The battery isolator of a mobile robot must stay in place, leads and all, when the panel in front of it is taken off. This bracket holds it from the chassis. With the isolator's axis as datum, its body is 58 mm wide, 48 mm high and 50 mm deep, behind a face plate of 84 × 62 mm with M3 screws 36 mm either side. Above it, a fixed steel bar has two countersunk M5 holes, 35 mm either side and 70 mm up; the bracket lies against the bar's rear face. The top plate's underside is 93 mm up. The load is a hand turning the switch and the pull of two 10 mm battery cables. It is needed 100 times a year, for dry indoor use.

Everything the bracket touches lies in one plane, so it can be a flat plate with no folds: S235, 4.76 mm thick, laser-cut and tapped. The thickness is there for the threads. It gives the M5 screws six turns and the M3 screws nine, so nobody has to hold a nut in the cramped space behind.

The plate is 100 mm wide and 124 mm high, reaching from 40 mm below the switch's axis to 84 mm above. That puts 11.5 mm of metal over the upper screws and leaves 9 mm to the top plate.

A window of 60 × 50 mm passes the isolator's body with 1 mm to spare all round, and the face plate covers its edge. The strips beside the window are 20 mm wide, which keeps the plate stiff when the handle is turned.

The part in CadQuery (millimetres):

```python
"""Switch bracket. Hangs the isolator behind the end bar, so that the switch panel comes off without a lead."""

import cadquery as cq

BAND_T = 4.76
SWITCH_SCREWS = [(-36, 0), (36, 0)]
SWITCH_HANGERS = [(-35, 70), (35, 70)]

window = cq.Workplane("XY").rect(60, 50).extrude(BAND_T).edges("|Z").fillet(1)

result = (
    cq.Workplane("XY")
    .center(0, 22)
    .rect(100, 124)
    .extrude(BAND_T)
    .edges("|Z")
    .fillet(6)
    .cut(window)
    .faces(">Z")
    .workplane(origin=(0, 0, BAND_T))
    .pushPoints(SWITCH_SCREWS)
    .hole(3)
    .faces(">Z")
    .workplane(origin=(0, 0, BAND_T))
    .pushPoints(SWITCH_HANGERS)
    .hole(5)
)
```
